Square aluminium tubes slide inside one another in a robot's camera lift, and these pads are their dry bearings. A pad sits on the outside of a moving tube, whose wall is 2.5 mm thick and has two 6 mm holes, 23 mm apart along the tube. It slides on the inner face of the tube around it. These solid pads sit on two neighbouring faces of each moving tube; on the two opposite faces, spring pads press the tube against them with 50 N each. The gap is nominally 3.5 mm but varies by a few tenths from one pair of tubes to the next. Another tube's pads slide on the inside of the same wall, so nothing may stick out there. At worst one pad is pressed with about 500 N. A tube's four upper pads are also its end stop: at full stroke they meet a ring on the end of the tube around it. A limit switch halts the lift just before that, but if it fails, the motor can push these four with about 3,700 N in all. The lift moves slowly, indoors and in dust. A robot has 24, which makes 2,400 a year.

The pad must slide dry on anodised aluminium, so it is acetal, and 2,400 a year justify a small mould.

The face is 18 x 34 mm and 3.5 mm thick. Inside its 1 mm chamfer some 510 mm² bear, so 500 N gives 1 MPa. The chamfer also leads the pad into the next tube and over dust.

Two pegs, 6.1 mm across, press into the 6 mm holes, so no screw or glue is needed. They are hollow, with a 4 mm bore, so that their 1 mm walls can give. They are 2.4 mm long and end 0.1 mm short of the wall's inner face. At the end stop, 3,700 N on four pads is 925 N each. A pad's two pegs have 31 mm² of section between them, which gives 30 MPa in shear; acetal stands about 55 MPa, so they hold.

The mould parts under the pad. A shim there changes only the thickness, in steps of 0.1 mm, and each pair of tubes gets the step that its measured gap needs.

The model, in build123d:

```python
"""Guide pad. The spring pads hold a tube against its solid pads, so that it has no play. A shim in the mould gives the solid ones
in steps of 0.1 mm, and each pair of tubes gets the step that its measured gap asks"""

from build123d import *

PILOT_FIT = 0.2  # comes off a spigot in a cut hole
TUBE_GAP = 3.5
PAD = (18, 34)
PAD_LEAD_IN = 1
PAD_PEG_D, PAD_PEG_PITCH, PAD_PEG_L, PAD_PEG_GRIP = 6, 23, 2.4, 0.1  # a solid pad's hollow pegs are pressed in, a spring pad's slide
PAD_SPRING, PAD_SQUEEZE, PAD_TRAVEL = (10, 3), 0.6, 0.3  # a rubber disc presses each spring pad with 50 N
PAD_POCKET = (14.5, 9.6)  # its flanks grip the disc, which holds the pad on during assembly, and its ends take the bulge
HANGING = (Align.CENTER, Align.CENTER, Align.MAX)
sprung = False

with BuildPart() as pad:
    with BuildSketch():
        RectangleRounded(*PAD, 3)
    extrude(amount=TUBE_GAP - PAD_TRAVEL * sprung)
    chamfer(pad.edges().group_by(Axis.Z)[-1], PAD_LEAD_IN)
    with GridLocations(0, PAD_PEG_PITCH, 1, 2):
        Cylinder((PAD_PEG_D - PILOT_FIT if sprung else PAD_PEG_D + PAD_PEG_GRIP) / 2, PAD_PEG_L, align=HANGING)
        chamfer(pad.edges().group_by(Axis.Z)[0], 0.3)
        Cylinder(PAD_PEG_D / 2 - 1, PAD_PEG_L, align=HANGING, mode=Mode.SUBTRACT)
    if sprung:
        with BuildSketch():
            SlotOverall(*PAD_POCKET, rotation=90)
        extrude(amount=PAD_SPRING[1] - PAD_SQUEEZE - PAD_TRAVEL, mode=Mode.SUBTRACT)

result = pad.part
```
